This plate is the front wall of a belt conveyor, 40 a year; x runs along the belt, z is height above the floor, and it stands on a base at z 762 and ends level with the bed at 873. M6 screws pass it into cross bars at z 778 (x −565, −352, −192, 272), z 861 (x −468, −383, 196, 277, 480), (−420, 820), (−354, 820) and (235, 826); a 10 mm tail axle at (−562, 860) slides along x to tension the belt and is locked by an M6 at (−531, 860). The slotted tail plate on the axle's end allows 3 mm inward at that screw, and carries an infeed bar across the wall's end, 2 mm beyond it. A 76 mm bearing flange at (569, 833) lies in the plate's own plane, on a head plate held by M6 at (320, 852), (320, 806), (342, 828) and (499, 828). It also carries a goods rack (M5, x −37 and 179, z 808 and 834) and a sensor (M5, x −178, −153, −117, −96, z 849; 6 mm lead hole at −178, 862), and belt pull reaches 300 N.

Nearly everything here is a hole in a flat sheet, so the plate is laser cut from 5052, tapped and anodised. A thickness of 6 mm gives the M6 threads a full diameter of engagement, and no nuts are needed behind the plate, where the belt runs.

Twelve 6.6 mm holes take the cross bars. Five M6 threads hold the head plate and the tail lock, and eight M5 threads hold rack and sensor.

The outline runs from x −580 to 612. At the head end it steps down at x 528 to z 788, which leaves 3 mm beside the bearing flange and 7 mm under it. At the tail a 10.3 mm slot is open to the end, so the roller slides in with its axle fitted and the slot leaves it about 7 mm inward from its place to slacken the belt. Only 2 mm of that can be used until the infeed is unscrewed, since its bar then meets the plate's end, and only 3 mm until the lock screws are taken out as well. Corners are rounded 2 mm.

The part in build123d (millimetres):

```python
"""Front side plate, drawn flat: x along the belt, y the height above the floor, z through the sheet from its inner face."""

import math
from collections import namedtuple
from build123d import *

Z = Vector(0, 0, 1)
BOTH = (-1, 1)
PITCH = {3: 0.5, 4: 0.7, 5: 0.8, 6: 1, 8: 1.25, 16: 2, 20: 2.5}  # ISO metric coarse
CLEAR = {3: 3.4, 4: 4.5, 5: 5.5, 6: 6.6, 8: 9, 16: 17.5}  # ISO 273 medium
DRILL_POINT = 118
REAM_STOCK = 0.2
RIVET_NUT_HEAD = 0.5
Hole = namedtuple("Hole", "kind at way d depth through")


def tan(degrees):
    return math.tan(math.radians(degrees))


def drilled(at, way, d, depth, through=True):
    return Hole("drill", Vector(at), Vector(way), d, depth, through)


def tapped(at, way, d, depth, through=False):
    return Hole("tap", Vector(at), Vector(way), d, depth, through)


def pilot(hole):
    """Diameter and depth of the drill that makes the hole, or goes ahead of its tap or reamer."""
    if hole.kind == "tap":
        return round(hole.d - PITCH[hole.d] + 0.01, 1), hole.depth + (0 if hole.through else 3 * PITCH[hole.d])
    if hole.kind == "ream":
        return hole.d - REAM_STOCK, hole.depth + (0 if hole.through else 0.6)
    return CLEAR[hole.d] if hole.kind == "sink" else hole.d, hole.depth


def cut_holes(holes):
    """Hole feature: takes the listed holes out of the part that is being built."""
    cutters = []
    for hole in holes:
        d, depth = pilot(hole)
        if hole.kind == "sink":
            outline = [(1.12 * hole.d, 0), (d / 2, 1.12 * hole.d - d / 2), (d / 2, depth), (0, depth)]
        elif hole.kind == "nest":
            outline = [(d / 2 + RIVET_NUT_HEAD, 0), (d / 2, RIVET_NUT_HEAD), (d / 2, depth), (0, depth + d / 2 / tan(DRILL_POINT / 2))]
        elif hole.through or hole.kind == "flat":
            outline = [(hole.d / 2, 0), (hole.d / 2, depth), (0, depth)]
        else:
            step = [(hole.d / 2, hole.depth), (d / 2, hole.depth)] if d < hole.d else []
            outline = [(hole.d / 2, 0), *step, (d / 2, depth), (0, depth + d / 2 / tan(DRILL_POINT / 2))]
        face = Face(Wire.make_polygon([(0, 0, 0), *[(r, 0, z) for r, z in outline]]))
        cutters.append(Plane(hole.at, z_dir=hole.way) * Solid.revolve(face, 360, Axis.Z))
    add(cutters, mode=Mode.SUBTRACT)


SIDE_T = 6
BASE_TOP = 762
BED_TOP = 873
BED_T = 4
SIDE_ENDS, SIDE_STEP = (-580, 612), (528, 788)
TAIL_D = 26
TAIL_AT = (-562, BED_TOP - TAIL_D / 2)
BULKHEADS_X = (-565, -352, -192, 272)
BULKHEAD_SCREWS_Z = (722, 778)
BAR = 16
BAR_Z = BED_TOP - BED_T - BAR / 2
BED_BARS_X = (-468, 196, 480)
STAY_BARS = [(-383, BAR_Z), (277, BAR_Z), (-420, 820), (-354, 820), (235, 826)]
HEAD_SCREWS = [(320, 852), (320, 806), (342, 828), (499, 828)]
TAIL_SCREW = (-531, TAIL_AT[1])
RACK_X = (-22, 164)
GUSSET_SCREW_OUT, GUSSET_SCREWS_Z = 15, (808, 834)
GUSSET_SCREWS = [(RACK_X[s > 0] + s * GUSSET_SCREW_OUT, z) for s in BOTH for z in GUSSET_SCREWS_Z]
SENSOR_SCREWS_X = (-178, -153, -117, -96)
SENSOR_Z = 849
SENSOR_LEAD, SENSOR_LEAD_D = (SENSOR_SCREWS_X[0], 862), 6


def face_holes(points, d, thickness, tap=False):
    return [tapped((*p, thickness), -Z, d, thickness, True) if tap else drilled((*p, thickness), -Z, d, thickness) for p in points]


def side_plate_holes(front):
    bolted = [*[(x, BULKHEAD_SCREWS_Z[1]) for x in BULKHEADS_X], *[(x, BAR_Z) for x in BED_BARS_X], *STAY_BARS]
    holes = face_holes(bolted, CLEAR[6], SIDE_T) + face_holes(HEAD_SCREWS, 6, SIDE_T, True) + face_holes([TAIL_SCREW], 6, SIDE_T, True)
    return holes + face_holes([SENSOR_LEAD] * front, SENSOR_LEAD_D, SIDE_T) + face_holes([*GUSSET_SCREWS, *[(x, SENSOR_Z) for x in SENSOR_SCREWS_X]] * front, 5, SIDE_T, True)


def side_plate_sketch():
    with BuildSketch() as outline:
        Polygon((SIDE_ENDS[0], BASE_TOP), (SIDE_ENDS[1], BASE_TOP), (SIDE_ENDS[1], SIDE_STEP[1]), SIDE_STEP, (SIDE_STEP[0], BED_TOP), (SIDE_ENDS[0], BED_TOP), align=None)
        fillet(outline.vertices(), 2)
        with Locations((SIDE_ENDS[0], TAIL_AT[1])):
            SlotOverall(60, 10.3, mode=Mode.SUBTRACT)  # the tail axle slides here to tension the belt
    return outline.sketch


front = True

with BuildPart() as plate:
    extrude(side_plate_sketch(), amount=SIDE_T)
    cut_holes(side_plate_holes(front))

result = plate.part
```
